The cylinder of our air gripper needs a removable end closure that also stops the piston. All heights start at the inner face of the retaining ring that holds it, a DIN 472 ring for a 42 mm bore.

Its seat in the body starts with a lead-in for the O-ring, from 42.8 mm wide at 0.1 mm to 42 mm at 0.8 mm. It is 42 mm wide from there up to 3.75 mm, then slopes in to 41 mm at 4.25 mm. A 1.5 mm airway enters from the side, centred at 4.75 mm, and must stay open to the cylinder. The piston's flat rear face has to stop at 5.25 mm. From its middle a screw head, 8.5 mm wide, stands 2.6 mm toward the closure.

A 39 × 1.5 mm O-ring makes the seal. Air reaches 0.7 MPa, and the piston can press on the closure with 800 N, 60 times a minute. Expect -20 to 70 °C and 3,000 pieces a year.

At 0.7 MPa the air pushes the closure against its ring with 0.7 × π × 42²/4 = 970 N, which a solid aluminium disc carries easily. I turn it from 6061-T6 bar and anodise it.

The rim is 41.95 mm wide and 3.8 mm thick. Its front edge has a 0.3 mm chamfer that meets the seat's slope, with about 0.28 mm of end play, so the cap cannot slide into the cylinder. The O-ring groove is 39.6 mm across, which squeezes the cord by about a fifth.

Only a 22 mm boss rises to 5.25 mm to stop the piston. Around it stays a ring-shaped gap, 1.45 mm high, where the airway opens and air can reach the piston's face from the start. A recess in the boss, 9.5 mm wide and 3 mm deep, clears the screw head by 0.4 mm and leaves 2.25 mm of floor.

CAD program (CadQuery, mm):

```python
"""Rear cap. z = 0 is the outer face, which lies against the retaining ring.

RECESS_DEPTH, PISTON_Z and CAP_Z count from the body's rear face, 3.75 mm further out.
"""

import cadquery as cq

EDGE = 0.3  # broken edges and lead-ins
RECESS_D, RECESS_DEPTH = 42, 2  # the body's recess outside the ring: width, H9 once anodised, and depth
PISTON_Z = 9
BOSS_D = 22  # the boss stops the piston
BOLT_HEAD_ROOM = 9.5
CAP_D, CAP_RIM_L = RECESS_D - 0.05, 3.8
CAP_GROOVE_D, CAP_GROOVE_Z, CAP_GROOVE_W = 39.6, 0.9, 2
CAP_RECESS = 3  # takes the head of the piston bolt
CLIP_T = 1.75
CAP_Z = RECESS_DEPTH + CLIP_T
CAP_L = PISTON_Z - CAP_Z

rim = CAP_D / 2
cap = (
    cq.Workplane("XZ")
    .polyline([
        (0, 0),
        (rim, 0),
        (rim, CAP_GROOVE_Z),
        (CAP_GROOVE_D / 2, CAP_GROOVE_Z),
        (CAP_GROOVE_D / 2, CAP_GROOVE_Z + CAP_GROOVE_W),
        (rim, CAP_GROOVE_Z + CAP_GROOVE_W),
        (rim, CAP_RIM_L - EDGE),
        (rim - EDGE, CAP_RIM_L),
        (BOSS_D / 2, CAP_RIM_L),
        (BOSS_D / 2, CAP_L),
        (BOLT_HEAD_ROOM / 2, CAP_L),
        (BOLT_HEAD_ROOM / 2, CAP_L - CAP_RECESS),
        (0, CAP_L - CAP_RECESS),
    ])
    .close()
    .revolve(360, (0, 0, 0), (0, 1, 0))
)

result = cap
```
